On each side of a picking cart's base a gap is open between the bottom plate and the body shell, next to the drive wheel. Design the piece that closes it and backs the shell's thin lower edge against feet and trolleys. Heights count from the plate's top, widths from the cart's middle, and lengths from the wheel axle. The plate ends at 254 mm. The shell's edge is 29 mm up, with its inner face at 259 mm, leaning inward by 1.5 degrees. Rubber bumpers end 130 mm before and behind the axle. The wheel's opening in the plate reaches out to 244 mm over 88 mm each way and must stay free. The plate has M5 threads at 244 mm, 112 mm before and behind the axle. We need 600 a year.

A strip of 2 mm 5052 sheet, folded once, does both jobs. Laser cutting and one bend need no tool of their own.

The upright's outer face stands at 258 mm and rises to 42 mm. It overlaps the shell's edge by 13 mm and stays 0.7 to 1 mm behind it, so a knock pushes the shell against metal after a very short way. The piece is 258 mm long, which leaves 1 mm to each bumper.

The foot lies on the plate from 236 mm outward. It is cut back to 244 mm along the wheel's opening, so that the wheel can still pass. Outside that cut it keeps its full width round the two 5.5 mm screw holes. The upper corners are rounded to 6 mm.

Cut and holes lie symmetrically about the axle, so the same piece, turned round, fits the other side.

The part in CadQuery (millimetres):

```python
"""Skirt. The one at +x; its origin lies on the bottom plate, under the middle of the axle."""

import cadquery as cq

CLEAR = {3: 3.4, 4: 4.5, 5: 5.5, 6: 6.6, 8: 9, 12: 13.5}  # ISO 273 medium clearance holes

HALF_WIDTH = 262  # at the lower edge of the shells
SEAM_GAP = 1
BUMPER_FLANGE_INSET, BUMPER_SCREW_INSET = 26, 18
SKIRT_Y = (-40, 220)  # the bumpers end here, and a skirt runs between them on each side
SKIRT_T, SKIRT_INSET, SKIRT_TOP, SKIRT_PITCH = 2, 4, 70, 224  # it rises behind the shell's lower edge, and backs it
PLATE_Z = 22
PLATE_T = 6
PLATE_TOP = PLATE_Z + PLATE_T
WHEEL_WELL_X, WHEEL_WELL_L = (140, 244), 176

SKIRT_SCREWS = [(HALF_WIDTH - BUMPER_SCREW_INSET, side * SKIRT_PITCH / 2) for side in (-1, 1)]

wheel_well = (
    cq.Workplane("XY")
    .center(sum(WHEEL_WELL_X) / 2, 0)
    .rect(WHEEL_WELL_X[1] - WHEEL_WELL_X[0], WHEEL_WELL_L)
    .extrude(SKIRT_T)
    .edges("|Z")
    .fillet(10)
)
holes = cq.Workplane("XY").pushPoints(SKIRT_SCREWS).circle(CLEAR[5] / 2).extrude(SKIRT_T)

flange_edge = HALF_WIDTH - BUMPER_FLANGE_INSET
outside = HALF_WIDTH - SKIRT_INSET
height = SKIRT_TOP - PLATE_TOP
skirt = (
    cq.Workplane("XZ")
    .moveTo(flange_edge, 0)
    .lineTo(outside - 2 * SKIRT_T, 0)
    .tangentArcPoint((2 * SKIRT_T, 2 * SKIRT_T))
    .lineTo(outside, height)
    .lineTo(outside - SKIRT_T, height)
    .lineTo(outside - SKIRT_T, 2 * SKIRT_T)
    .tangentArcPoint((-SKIRT_T, -SKIRT_T))
    .lineTo(flange_edge, SKIRT_T)
    .close()
    .extrude((SKIRT_Y[1] - SKIRT_Y[0]) / 2 - SEAM_GAP, both=True)
    .edges("|X")
    .edges(">Z")
    .fillet(6)
    .cut(wheel_well)
    .cut(holes)
)

result = skirt
```
